On a cleaning robot, this wall separates a filter box from the blower that empties it. Datum: the blower's axis on the wall's outer face; y right, z up.

- The box's side walls have inner faces at y = ±63. The wall runs from the deck, z = −80, to the rim, z = 80.
- Blower, outside: 0.54 kg, 36 mm eye, on a 3 mm gasket. Three M4 screws at (y, z) = (±45.2, 37.9) and (−37.9, −45.2), driven from outside.
- Filter cassette, inside, 3 mm behind the wall. Its glued lip seal needs a flat, unbroken band from y = ±51.5 to ±57.5 and z = −68 to 70, 6 mm wide outward.
- Pressure sensor: 5 mm port at (−16, 63).
- Fingers must not reach the impeller with the filter out.
- Flow 12 to 15 L/s; 300 a year.

Everything here is flat, so the wall is a single 2 mm S235 blank, 126 × 160 mm, with no bends. It fits between the side walls and is welded to them.

The finger guard is cut into the sheet, which saves a separate grille. Six upright slots, 4 mm wide with 2 mm bars, vary from 18 to 35 mm in length to follow the round eye. Together they open about 640 mm². At 15 L/s the air passes at 0.015 / 0.00064 = 23 m/s, which is the price of keeping fingers out.

Nobody can hold a nut behind the wall once the box is closed. The three screw holes are therefore 5.4 mm, for self-clinching M4 nuts, whose 2 mm bodies stay within the 3 mm gap to the filter. They lie inside the seal's band, as does the 5.3 mm sensor hole, so the seal has unbroken sheet to sit on.

CAD program (build123d, mm):

```python
"""Box front, drawn where it stands in the robot: the brief's datum is at (5, -115, 508).

x runs from the blower into the box, y to the robot's right, z up.
"""

from build123d import *

UP = (0, 0, 1)
FORE = (-1, 0, 0)
AFT = (1, 0, 0)
RIGHT = (0, 1, 0)
CLINCH_HOLE = {4: 5.4, 6: 8.7}  # for self-clinching nuts


def place(point, way=UP, across=None):
    """A place at the point, with its z axis along the way."""
    return Location(Plane(point, across or (RIGHT if abs(way[0]) == 1 else AFT), way))


def section_y(y):
    """Sketch plane with (x, z) coordinates; extrusions run toward -y."""
    return Plane.XZ.offset(-y)


ROOF_Z = 593
LID_X = 90
LID_Y = -115
UPPER_DECK_Z = 422
UPPER_DECK_T = 6
UPPER_DECK_TOP = UPPER_DECK_Z + UPPER_DECK_T
SEAL_GAP = 3
BOX_L, BOX_HALF, BOX_T = 170, 65, 2
BOX_FRONT = LID_X - BOX_L / 2
BOX_TOP = ROOF_Z - SEAL_GAP - BOX_T
SUCTION_SENSOR = place((BOX_FRONT, LID_Y - 16, 571), FORE)
SUCTION_PORT = 5
BLOWER_GASKET = 3
BLOWER_EAR = 3
BLOWER_PCD = 118
BLOWER = place((BOX_FRONT - BLOWER_GASKET, LID_Y, 508), FORE, UP)
GRILLE_SLOT, GRILLE_PITCH, GRILLE_LENGTHS = 4, 6, (18, 30, 35, 35, 30, 18)  # keeps fingers out of the eye
BLOWER_HOLES = [Rot(0, 0, a) * Pos(BLOWER_PCD / 2, 0, BLOWER_EAR) for a in (50, -50, -140)]
BLOWER_SCREWS = [BLOWER * h for h in BLOWER_HOLES]


def rounded(points, radii):
    """A polygon with a radius at each corner (one number serves for all, 0 leaves a corner sharp)."""
    radii = radii if isinstance(radii, (list, tuple)) else [radii] * len(points)
    clockwise = sum(a[0] * b[1] - b[0] * a[1] for a, b in zip(points, [*points[1:], points[0]])) < 0
    face = Face(Wire.make_polygon([Vector(*p) for p in (points[::-1] if clockwise else points)]))
    for point, radius in zip(points, radii):
        if radius:
            face = face.fillet_2d(radius, [face.vertices().sort_by_distance(Vector(*point))[0]])
    return face


def window(u0, u1, v0, v1, r=0):
    return rounded([(u0, v0), (u1, v0), (u1, v1), (u0, v1)], r)


def pad(plane, faces, depth, mode=Mode.ADD, both=False, draft=0):
    """Sketches the faces on the plane and extrudes them."""
    with BuildSketch(plane) as sketch:
        add(faces)
    extrude(sketch.sketch, depth, dir=plane.z_dir, both=both, taper=draft, mode=mode)


def holes(places, d, reach=20):
    """A hole along each place's z axis, reaching so far to either side of it."""
    with Locations(*places):
        Cylinder(d / 2, 2 * reach, mode=Mode.SUBTRACT)


with BuildPart() as front:
    pad(section_y(LID_Y), window(BOX_FRONT, BOX_FRONT + BOX_T, UPPER_DECK_TOP, BOX_TOP), BOX_HALF - BOX_T, both=True)
    with BuildSketch(Plane(BLOWER)):
        for k, length in enumerate(GRILLE_LENGTHS):
            with Locations((0, GRILLE_PITCH * (k - (len(GRILLE_LENGTHS) - 1) / 2))):
                SlotOverall(length, GRILLE_SLOT)
    extrude(amount=-BLOWER_GASKET - BOX_T, mode=Mode.SUBTRACT)
    holes([SUCTION_SENSOR], SUCTION_PORT + 0.3)
    holes(BLOWER_SCREWS, CLINCH_HOLE[4])

result = front.part
```
